Load hook for the lower end of a hoist's wire rope. It hangs by a closed eye from a rope thimble; take the centre of that eye as datum.

- The thimble is 6.4 mm wide over its channel, and its bend is 10.6 mm across inside. It is opened to thread it on, and the hook must swing freely on it.
- Rated load 4.45 kN, proof 5.6 kN, in line with the eye.
- Slings and shackles up to 16 mm thick must go in past the open safety latch.
- The latch is a sheet channel, 14.4 mm wide inside, on a 3 mm rivet. Shut, its end rests against the inside of your hook's tip, 31 mm along from the rivet and 5 mm toward the tip. Its spring has a coil on each side, starting 1.7 mm from the middle plane.

It is dragged over ground and left in the rain. 3,000 a year.

A lifting hook should bend before it breaks, so it is 42CrMo4, drop forged, drilled, hardened, tempered and painted. Ring, body and lug are symmetrical about one flat plane, which gives a straight parting line.

The eye is a ring of 9.5 mm round section, 21.5 mm inside. The section fits the thimble's 10.6 mm bend with room to swing.

The hook's back is thickest where the load's lever is longest: about 22.6 × 16.5 mm, centred 23.8 mm off the load line. Bending gives 4,450 × 23.8 / 830 and tension adds 15 MPa, about 143 MPa in all by straight-beam sums, and about half as much again at the curved inside. The section tapers toward the tip, where the lever is short.

A lug 3 mm thick carries the latch. It fits between the spring's coils and has a 3.3 mm hole, so the rivet turns freely. It stands 14 mm forward of the eye's centre and 20 mm below it. With the latch open, 23 mm is free.

The part in CadQuery (millimetres):

```python
"""Eye hook, drawn upside down: the origin is the eye's centre, z runs down toward the load and x toward the tip."""

import cadquery as cq

EYE_HOOK = [(-9, 14.5, 9, 14.5, 7.5), (-9, 21, 10, 22, 11), (-12, 27.5, 7.5, 32, 13), (-23.5, 34.5, -2, 41, 14.5), (-32.5, 47.5, -9.5, 51, 16),
            (-35, 63, -12.5, 60.5, 16.5), (-26, 83, -8.5, 70, 16.5), (-2, 94, 1, 74, 15.5), (21, 86.5, 11, 70, 13.5),
            (32, 69, 18, 60, 11), (35, 56, 25, 49.5, 8.5), (37.5, 46.5, 30.5, 43, 6), (38, 43.5, 33, 41, 4.5), (37, 41.5, 35, 40.5, 2)]
RING_R, RING_WIRE = 15.5, 9.5
EYE_LATCH = (14, 20, 78.5)
LATCH_LUG_R = 3.8
LATCH_LUG_W = 3
LUG_HOLE = 3.3


def hook_body(rows, latch):
    """The curved body, lofted through oval sections, and the lug that carries the latch."""
    sections = []
    for x0, z0, x1, z1, thickness in rows:
        across = cq.Vector(x1 - x0, 0, z1 - z0)
        plane = cq.Plane(((x0 + x1) / 2, 0, (z0 + z1) / 2), across, across.cross(cq.Vector(0, 1, 0)))
        sections.append(cq.Workplane(plane).ellipse(across.Length / 2, thickness / 2).val())
    body = cq.Workplane(obj=cq.Solid.makeLoft(sections))
    lug = (
        cq.Workplane("XZ")
        .center(latch[0] - 4, latch[1])
        .slot2D(2 * 4 + 2 * LATCH_LUG_R, 2 * LATCH_LUG_R)
        .extrude(LATCH_LUG_W / 2, both=True, taper=5)
    )
    return body.union(lug)


drilled = True

ring = cq.Workplane("XY").moveTo(RING_R, 0).circle(RING_WIRE / 2).revolve(360, (0, 0), (0, 1))
hook = hook_body(EYE_HOOK, EYE_LATCH).union(ring)
if drilled:
    hook = hook.cut(cq.Workplane("XZ").center(*EYE_LATCH[:2]).circle(LUG_HOLE / 2).extrude(3, both=True))

result = hook
```
